Please design the hatch cover under a spray drone's power board. It shuts an opening that gives access to the board's solder side, and has to keep out hose jets and spray.

Take the body's underside as z = 0, with z up into the body. The opening is an octagon, 90 mm across flats. Round it lies a recess, 122.6 mm across flats, whose seat is at z = 3.7. Eight M3 inserts sit in that seat at (±53.5, ±22) and (±22, ±53.5), and open downward. A silicone gasket, 1.5 mm thick and 90 to 99 mm across flats, lies against the seat and should be squeezed by 0.3 mm.

Live pins at up to 51.8 V nominal end at z = 13.5; stay at least 4 mm below them. A battery slides past underneath, so nothing but screw heads may stand below z = 0. We build 3,000 a year.

The cover has to press a thin gasket evenly and stay away from live pins. I mould it in PA6-GF30, which is stiff and insulates, with a straight pull.

The plate is an octagon 122 mm across flats and 2.5 mm thick, flush with the underside. At each of the eight screws a 1.2 mm pad stands on its inner face. The pads meet the seat when the gasket is down from 1.5 to 1.2 mm, so tightening can't crush it.

A lip, 89.2 mm across flats and 5 mm high, enters the opening with 0.4 mm of clearance a side. It leads the cover in and keeps the gasket from creeping inward; the screws, with 0.2 mm a side in their holes, centre the cover. Two crossed ribs stiffen the middle, where there are no screws. The lip is the highest feature, at z = 7.5, which leaves 6 mm to the pins. The screw holes are 3.4 mm.

The model, in CadQuery:

```python
"""Lower cover."""

import math
import cadquery as cq

DRAFT = 1.0  # pads; the plate and the lip have 2 degrees
RIB_DRAFT = 0.6  # ribs; the screw holes are straight
M3_CLEAR = 3.4
CORNERS = [(1, 1), (-1, 1), (-1, -1), (1, -1)]
BODY_BOTTOM = 483
HATCH = 45
COVER_HALF = 61
COVER_T = 2.5
COVER_SCREWS = [(s * x, t * y) for x, y in ((53.5, 22), (22, 53.5)) for s, t in CORNERS]
GASKET, SQUEEZE = 1.5, 0.3
COVER_SEAT = BODY_BOTTOM + COVER_T + GASKET - SQUEEZE


def lean(length, draft=DRAFT):
    """How far a drafted wall moves sideways over that length."""
    return abs(length) * math.tan(math.radians(draft))


def both_sides(half):
    """A whole outline from its right half, which runs from the rear to the front."""
    return [*half, *((-x, y) for x, y in reversed(half))]


def octagon(half):
    side = half * math.tan(math.pi / 8)
    return both_sides([(side, -half), (half, -side), (half, side), (side, half)])


def level(z):
    return cq.Workplane("XY", origin=(0, 0, z))


plate = level(COVER_T).workplane(invert=True).polyline(octagon(COVER_HALF)).close().extrude(COVER_T, taper=2)

lip_half = HATCH - 0.4
lip = level(COVER_T).polyline(octagon(lip_half)).close().extrude(5, taper=2)
opening = (
    level(COVER_T + 5)
    .workplane(invert=True)
    .polyline(octagon(lip_half - 1.8 + lean(5, 2)))
    .close()
    .extrude(5, taper=2)
)

rib_height = COVER_T + 4 - 1
spread = 2 * lean(rib_height, RIB_DRAFT)
rib = level(1).rect(2 * (HATCH - 1.5) + spread, 1.3 + spread).extrude(rib_height, taper=RIB_DRAFT)

# these limit the gasket's squeeze
pads = level(COVER_T).pushPoints(COVER_SCREWS).circle(6.5 / 2).extrude(COVER_SEAT - BODY_BOTTOM - COVER_T, taper=DRAFT)
holes = level(-1).pushPoints(COVER_SCREWS).circle(M3_CLEAR / 2).extrude(10)

result = (
    plate.union(lip.cut(opening))
    .union(rib)
    .union(rib.rotate((0, 0, 0), (0, 0, 1), 90))
    .union(pads)
    .cut(holes)
)
```
